Elbow body of a robot, 1,500 a year. Datum: elbow axis = y, x forward, z up; the forearm axis is at z = 225.

- Elbow reducer: flange at y = 110, 255 mm pilot, sixteen M12 on 276.
- Its motor, opposite: seat y = 50, 114.3 mm spigot, four M12 on 200, the first 15° up from x.
- Three wrist motors facing forward, 130 mm square, 110 mm spigots, four M8 on 145: y = ±135 at x = 135; y = 0 at x = 100.
- Greased gears, x = 171 to 213: 175 mm across on the forearm axis, 105 mm at y = ±135.
- Forearm: face x = 240, 186 mm spigot, eight M12 on 216, at 15° and 45° either side of vertical, above and below.
- Stop buffers, M10, at y = 265: x = 135, z = 200 facing back; x = 191, z = 176 facing down.
- Equipment plate: z = 354, four M10 at x = 166 and 210, y = ±50.
- Regulator: face x = 182, two M6 at y = 36, z = −42 and 2.
- Grease, at 1.5 bar while it is filled: a nipple and an outlet plug, M10 × 1, for the gears, and the same for the reducer.

The forearm bends its face with about 3 kN m; the elbow drive peaks at 9,310 N m. Weight here loads the shoulder.

Weight matters here and the shape is a gearbox with a side cheek, so it is a sand casting in aluminium A356, heat-treated to T6.

The forearm's line lies 110 mm beside the reducer's flange, so the cheek is bent sideways. It is 50 mm thick, and a haunch joins it to the gearbox. The reducer's screws clamp 53 mm of metal, under hardened washers that spare the aluminium. At about 65 kN each they hold 16 × 65 × 0.12 × 0.138 m = 17 kN m by friction, against the 9.3 kN m peak. The washers of the two top screws, at x = ±27, set the height of the cheek's rounded upper edge: at z = 147 they would hang 3.7 mm over it. It lies at z = 152, where they bear fully with 1.3 mm to spare, and it clears the wrist motors by 8 mm.

The gear room leaves 7.5 mm round the large wheels and 5.5 mm round the pinions. The casting is parted across the gearbox at x = 170, so the motor pads draw to one side and the forearm's seat to the other. A horn at the far end carries both stop buffers. Pockets thin out the heavy places. The cheek with its round seats and its under edge, which drops 90 mm below its height at the parting, and the pocket that runs along y, do not draw that way: side cores form them.

The part in CadQuery (millimetres):

```python
"""Elbow casing."""

import math
import cadquery as cq

ELBOW_OFFSET = 225  # J3 to the line of J4
DRAFT = 2
STOCK = 4  # left on a casting's machined faces
LEAD_IN = 0.8  # chamfer at bores, spigots and shaft ends
CORD, GROOVE_WIDTH, GROOVE_DEPTH = 2, 3, 1.5  # every O-ring is squeezed by a quarter
PITCHES = {6: 1, 8: 1.25, 10: 1.5, 12: 1.75}  # ISO 261, coarse
CLEARANCE = {12: 13.5}  # ISO 273, medium
WASHERS = {12: (24, 2.5)}  # ISO 10673, hardened and captive: outside, thickness
RIGHT, LEFT, FORE, AFT, UP, DOWN = (0, -1, 0), (0, 1, 0), (1, 0, 0), (-1, 0, 0), (0, 0, 1), (0, 0, -1)


def facing(way, x=0, y=0, z=0):
    """The location of the plane through (x, y, z) that looks along way."""
    return cq.Location(cq.Plane(origin=(x, y, z), xDir=LEFT if way[0] else FORE, normal=way))


def turn(axis, angle):
    return cq.Location((0, 0, 0), axis, angle)


def polar(radius, angle):
    return radius * math.cos(math.radians(angle)), radius * math.sin(math.radians(angle))


def bolt_circle(count, d, start=0, without=()):
    return tuple(polar(d / 2, start + 360 * k / count) for k in range(count) if k not in without)


def oblong(x0, x1, y0, y1, radius=0):
    return [(x0, y0, radius), (x1, y0, radius), (x1, y1, radius), (x0, y1, radius)]


def outline(corners):
    """A face through corners (x, y) or (x, y, radius)."""
    points = [cq.Vector(corner[0], corner[1], 0) for corner in corners]
    face = cq.Face.makeFromWires(cq.Wire.makePolygon(points, close=True))
    for point, corner in zip(points, corners):
        if len(corner) > 2 and corner[2]:
            nearest = min(face.Vertices(), key=lambda vertex: (vertex.Center() - point).Length)
            face = face.fillet2D(corner[2], [nearest])
    return face


def prism(corners, plane, z0, z1):
    """The outline, extruded from z0 to z1 above the plane."""
    face = outline(corners).moved(cq.Location((0, 0, z0)))
    return cq.Solid.extrudeLinear(face, cq.Vector(0, 0, z1 - z0)).moved(plane)


def turned(profile, plane=cq.Location()):
    """The profile (r, z) or (r, z, radius), revolved about the plane's normal."""
    body = cq.Solid.revolve(outline(profile), 360.0, cq.Vector(0, 0, 0), cq.Vector(0, 1, 0))
    return body.moved(plane * turn(FORE, 90))


def ring(outer_d, inner_d, z0, z1):
    """The profile of a ring or disc."""
    outer, inner = outer_d / 2, inner_d / 2
    return [(inner, z0), (outer, z0), (outer, z1), (inner, z1)]


def pad(corners, plane, *heights, edge=0):
    """A drafted block on the plane with its top edge rounded; a negative height stands on the plane's back."""
    base = outline(corners).outerWire()
    block = cq.Workplane()
    for height in heights:
        inset = abs(height) * math.tan(math.radians(DRAFT))
        top = base.offset2D(-inset, "intersection")[0].moved(cq.Location((0, 0, height)))
        part = cq.Workplane(obj=cq.Solid.makeLoft([base, top]))
        if edge:
            part = part.faces(">Z" if height > 0 else "<Z").edges().fillet(edge)
        block = block.union(part)
    return block.val().moved(plane)


def boss(d, plane, height, edge=3):
    """A round drafted boss, d across at the plane."""
    slope = math.tan(math.radians(DRAFT))
    return turned([(0, 0), (d / 2, 0), (d / 2 - height * slope, height, edge), (0, height)], plane)


def spot_face(plane, d, rise=STOCK + 2):
    """A round flat face, d across, cut down through rise."""
    return turned(ring(d, 0, 0, rise), plane)


def flat(plane, length, width, rise=STOCK + 2):
    """A flat or slot that runs out at both ends along the plane's x."""
    return cq.Workplane().box(length, width, rise, centered=(True, True, False)).val().moved(plane)


def pocket(plane, side, corner, rise=STOCK + 2):
    """A square flat with round corners, for a pad that has walls beside it."""
    block = cq.Workplane().box(side, side, rise, centered=(True, True, False)).edges("|Z").fillet(corner)
    return block.val().moved(plane)


def bore(plane, d, depth):
    """A seat with a lead-in at its mouth, opened out from a hole that is already there."""
    r = d / 2
    return turned([(0, -depth), (r, -depth), (r, -LEAD_IN), (r + LEAD_IN, 0), (0, 0)], plane)


def face_groove(plane, d):
    """A groove in a joint face, for an O-ring of bore d."""
    return turned(ring(d + CORD + GROOVE_WIDTH, d + CORD - GROOVE_WIDTH, -GROOVE_DEPTH, 0), plane)


def holes(plane, spots, d, depth, drill_d=0, drill_depth=0, head_d=0, rise=0):
    """Drilled or tapped holes; a counterbore head_d across stands rise above the plane."""
    r, drill, top = d / 2, (drill_d or d) / 2, (head_d or d) / 2
    drill_depth = drill_depth or depth
    tip = drill * math.tan(math.radians(20))
    profile = [(0, -drill_depth - tip), (drill, -drill_depth), (drill, -depth), (r, -depth),
               (r, 0), (top, 0), (top, rise), (0, rise)]
    hole = turned(list(dict.fromkeys(profile)))
    return [hole.moved(plane * cq.Location((x, y, 0))) for x, y in spots]


CENTRE = ((0, 0),)


def tapped(plane, spots, size, depth):
    pitch = PITCHES[size]
    return holes(plane, spots, size, depth, size - pitch, depth + 3 * pitch)


def grease_port(plane, depth, sunk=STOCK + 2):
    """An M10x1 port for a DIN 71412 nipple or a DIN 908 plug, and its passage; a raw face is spot-faced from sunk above it."""
    return holes(plane, CENTRE, 10, 9, 9, depth, 18, sunk)


BUFFER_D = 40
BUFFER_STUD = 16


def buffer_thread(seat):
    return tapped(seat, CENTRE, 10, BUFFER_STUD + 3)


ARM_MOTOR_SPIGOT_D = 114.3
ARM_MOTOR_BOLTS = bolt_circle(4, 200, 45)
WRIST_MOTOR_SPIGOT_D = 110
WRIST_MOTOR_BOLTS = bolt_circle(4, 145, 45)
J3_REDUCER_FLANGE_D, J3_REDUCER_BODY_D = 295, 255
J3_REDUCER_CASE_BOLTS = bolt_circle(16, 276, 11.25)

BALANCER_Y = 265
ELBOW_SEAT_Y = 110
GEARBOX_REAR, GEARBOX_FRONT, GEARBOX_PARTING, J6_MOTOR_X = 135, 240, 170, 100
WRIST_MODULE, WRIST_PINION_TEETH, WRIST_WHEEL_TEETH = 2.5, 40, 68
MOTOR_SPACING = WRIST_MODULE * (WRIST_PINION_TEETH + WRIST_WHEEL_TEETH) / 2
GEARBOX_OUTLINE = [(208, -72, 26), (208, 72, 26), (85, 130, 70), (-85, 130, 70), (-208, 72, 26), (-208, -72, 26), (-85, -130, 70), (85, -130, 70)]
ELBOW_CHEEK = [(-82, 152, 110), (-160, 66, 150), (-160, -66, 150), (-66, -160, 150), (80, -160, 120), (160, -90, 90), (236, 70, 90), (236, 152)]  # its top backs the washers of J3's upper screws
GUSSET = [(75, -75), (75, 125), (-120, 125), (-110, 90, 20), (-30, 20, 60), (-30, -66, 14)]
HAUNCH_FRONT = [(-108, 170), (-102, 100, 30), (-20, 76, 40), (105, 60, 30), (160, 132, 30), (160, 170)]
HAUNCH_BLEND = [(20, 154), (131, 134, 16), (131, 180), (20, 180)]  # from the side: taken off both, so that they sweep up into the gearbox
HAUNCH_PLAN = [(180, -125), (142, -112, 20), (100, -30, 60), (84, 85, 30), (112, 156, 20), (180, 175)]
HAUNCH_ARCH_D = 310
ELBOW_POCKETS = [(42, facing(RIGHT, 176, 160, 101), 130), (34, facing(AFT, 220, 238, 216), 49)]  # diameter, mouth, depth: in the thick places
J3_SEAT = facing(LEFT, 0, ELBOW_SEAT_Y)
J3_MOTOR_SEAT_Y = 50
J3_MOTOR_SEAT = facing(RIGHT, 0, J3_MOTOR_SEAT_Y) * turn(UP, -30)  # turned by 30 degrees, so that the motor's cables lean forward as they rise
ELBOW_CHEEK_Y, ELBOW_CHEEK_HALF = 80, 25  # its middle, and half of its thickness
WRIST_MOTOR_SEATS = {"J4": facing(AFT, GEARBOX_REAR, MOTOR_SPACING, ELBOW_OFFSET), "J5": facing(AFT, GEARBOX_REAR, -MOTOR_SPACING, ELBOW_OFFSET),
                     "J6": facing(AFT, J6_MOTOR_X, 0, ELBOW_OFFSET)}
MOTOR_PAD = 130
HORN = oblong(195, 292, -50, 25, 10)  # on the gearbox's far end: it carries the two buffers of J3, which meet the lower arm
J3_STOP_SEATS = [facing(AFT, GEARBOX_REAR, BALANCER_Y, 200),
                 cq.Location((GEARBOX_PARTING, BALANCER_Y, ELBOW_OFFSET + HORN[0][1])) * turn(LEFT, -DRAFT) * facing(DOWN, 21)]
FOREARM_SEAT = facing(FORE, GEARBOX_FRONT, 0, ELBOW_OFFSET)
FOREARM_SPIGOT_D = 186
FOREARM_SCREWS = bolt_circle(12, 216, 15, (0, 5, 6, 11))
DECK_Z = 354
DECK = facing(UP, 188, 0, DECK_Z)  # the seat for equipment
DECK_SCREWS = tuple((x, y) for x in (-22, 22) for y in (-50, 50))
REGULATOR_SEAT = facing(FORE, GEARBOX_PARTING + 12, 10, -20)
REGULATOR_SCREWS = ((26, -22), (26, 22))
ELBOW_PORTS = [*[J3_MOTOR_SEAT * cq.Location((0, y, 0)) for y in (104, -104)],
               facing(RIGHT, 186, -205, ELBOW_OFFSET + 32), facing(RIGHT, 186, -205, ELBOW_OFFSET - 32)]
ELBOW_FACES = [
    spot_face(J3_SEAT, 302),
    bore(J3_SEAT, J3_REDUCER_BODY_D, 24),
    spot_face(J3_MOTOR_SEAT, 252),
    bore(J3_MOTOR_SEAT, ARM_MOTOR_SPIGOT_D, 8),
    spot_face(FOREARM_SEAT, 256),
    bore(FOREARM_SEAT, FOREARM_SPIGOT_D, 25),
    face_groove(FOREARM_SEAT, 193),
    spot_face(REGULATOR_SEAT, 88),
    *[cut for seat in WRIST_MOTOR_SEATS.values()
      for cut in (pocket(seat, MOTOR_PAD + 1, 5), bore(seat, WRIST_MOTOR_SPIGOT_D, 32))],
    spot_face(J3_STOP_SEATS[0], BUFFER_D + 4),
    flat(DECK, 130, 190, 10),
]
ELBOW_HOLES = [
    *tapped(J3_MOTOR_SEAT, ARM_MOTOR_BOLTS, 12, 25),
    *holes(facing(RIGHT, 0, ELBOW_CHEEK_Y - ELBOW_CHEEK_HALF + 2), J3_REDUCER_CASE_BOLTS, CLEARANCE[12], 55,
           head_d=WASHERS[12][0] + 2, rise=4),
    *tapped(FOREARM_SEAT, FOREARM_SCREWS, 12, 26),
    *tapped(REGULATOR_SEAT, REGULATOR_SCREWS, 6, 12),
    *[hole for seat in WRIST_MOTOR_SEATS.values() for hole in tapped(seat, WRIST_MOTOR_BOLTS, 8, 16)],
    *[hole for seat in J3_STOP_SEATS for hole in buffer_thread(seat)],
    *tapped(DECK, DECK_SCREWS, 10, 18),
    *[hole for port in ELBOW_PORTS for hole in grease_port(port, 40)],
]


def cheek_and_haunch():
    parting = facing(FORE, GEARBOX_PARTING)
    web = cq.Workplane(obj=pad(HAUNCH_FRONT, parting, -105))
    web = web.intersect(prism(HAUNCH_PLAN, cq.Location(), 0, ELBOW_OFFSET))
    for ends in ((-200, ELBOW_CHEEK_Y - ELBOW_CHEEK_HALF), (ELBOW_SEAT_Y + STOCK, 200)):
        web = web.cut(turned(ring(HAUNCH_ARCH_D, 0, *ends), facing(LEFT)))
    return (
        web.union(pad(HAUNCH_FRONT, parting, 50, edge=10))
        .union(pad(ELBOW_CHEEK, facing(RIGHT, 0, ELBOW_CHEEK_Y), ELBOW_CHEEK_HALF, -ELBOW_CHEEK_HALF, edge=8))
        .cut(prism(HAUNCH_BLEND, facing(RIGHT), -200, 200))
    )


def elbow_casing_body():
    parting = facing(FORE, GEARBOX_PARTING, 0, ELBOW_OFFSET)
    front, rear = GEARBOX_FRONT - GEARBOX_PARTING, GEARBOX_REAR - GEARBOX_PARTING + 3
    body = (
        cq.Workplane(obj=pad(GEARBOX_OUTLINE, parting, front - 6, edge=18))
        .union(pad(GEARBOX_OUTLINE, parting, rear, edge=3))
        .union(boss(250, parting, front + STOCK))
    )
    for x, spread in ((GEARBOX_REAR, MOTOR_SPACING), (J6_MOTOR_X, 0)):
        height = GEARBOX_PARTING - x
        root = MOTOR_PAD / 2 + height * math.tan(math.radians(DRAFT))
        body = body.union(pad(oblong(-spread - root, spread + root, -root, root, 10), parting, -height - STOCK))
    body = (
        body.union(pad(HORN, parting, 46, GEARBOX_REAR - GEARBOX_PARTING - STOCK, edge=3))
        .union(pad(oblong(-72, 72, 90, DECK_Z - ELBOW_OFFSET + 6, 8), parting, 58, -24, edge=3))
        .union(boss(J3_REDUCER_FLANGE_D + 1, facing(LEFT, 0, ELBOW_CHEEK_Y), ELBOW_SEAT_Y - ELBOW_CHEEK_Y + STOCK))
        .union(boss(244, facing(RIGHT, 0, ELBOW_CHEEK_Y), ELBOW_CHEEK_Y - J3_MOTOR_SEAT_Y + STOCK))
        .union(pad(GUSSET, facing(FORE, GEARBOX_PARTING), 15, -15, edge=5))
        .union(cheek_and_haunch())
    )
    for hollow in ELBOW_POCKETS:
        body = body.cut(boss(*hollow, edge=10))
    return body


def gear_room():
    """Three round rooms in a row, with the corners between them rounded by neck."""
    middle, side, neck = 95, 58, 70
    x = ((middle + neck) ** 2 - (side + neck) ** 2 + MOTOR_SPACING ** 2) / (2 * MOTOR_SPACING)
    y = math.sqrt((middle + neck) ** 2 - x ** 2)
    ax, ay = x * middle / (middle + neck), y * middle / (middle + neck)
    bx, by = MOTOR_SPACING + (x - MOTOR_SPACING) * side / (side + neck), y * side / (side + neck)
    end = MOTOR_SPACING + side
    room = (
        cq.Workplane()
        .moveTo(-ax, ay)
        .threePointArc((0, middle), (ax, ay))
        .threePointArc((x, y - neck), (bx, by))
        .threePointArc((end, 0), (bx, -by))
        .threePointArc((x, neck - y), (ax, -ay))
        .threePointArc((0, -middle), (-ax, -ay))
        .threePointArc((-x, neck - y), (-bx, -by))
        .threePointArc((-end, 0), (-bx, by))
        .threePointArc((-x, y - neck), (-ax, ay))
        .close()
        .extrude(52)
        .faces("|Z").edges().fillet(5)
    )
    return room.val().moved(facing(FORE, 166, 0, ELBOW_OFFSET))


def elbow_casing_cores():
    """The gear room of the wrist drives, and the room round the input of J3."""
    gears = cq.Workplane(obj=gear_room()).union(
        turned([(0, 60), (49, 60), (51, 100), (51, 200), (89, 200), (89, 246), (87, 290), (0, 290)], facing(FORE, 0, 0, ELBOW_OFFSET)))
    for y in (-MOTOR_SPACING, MOTOR_SPACING):
        gears = gears.union(turned([(0, 90), (49, 90), (51, 130), (51, 170), (0, 170)], facing(FORE, 0, y, ELBOW_OFFSET)))
    return [gears, turned([(0, -70), (51, -70), (51, -24), (123, -24, 3), (123, 10), (0, 10)], J3_SEAT)]


casing = elbow_casing_body()
for core in elbow_casing_cores():
    casing = casing.cut(core)

# faces and seats, then all holes
for cut in ELBOW_FACES:
    casing = casing.cut(cq.Workplane(obj=cut), clean=False)
casing = casing.cut(cq.Workplane().newObject(ELBOW_HOLES), clean=False)

result = casing
```
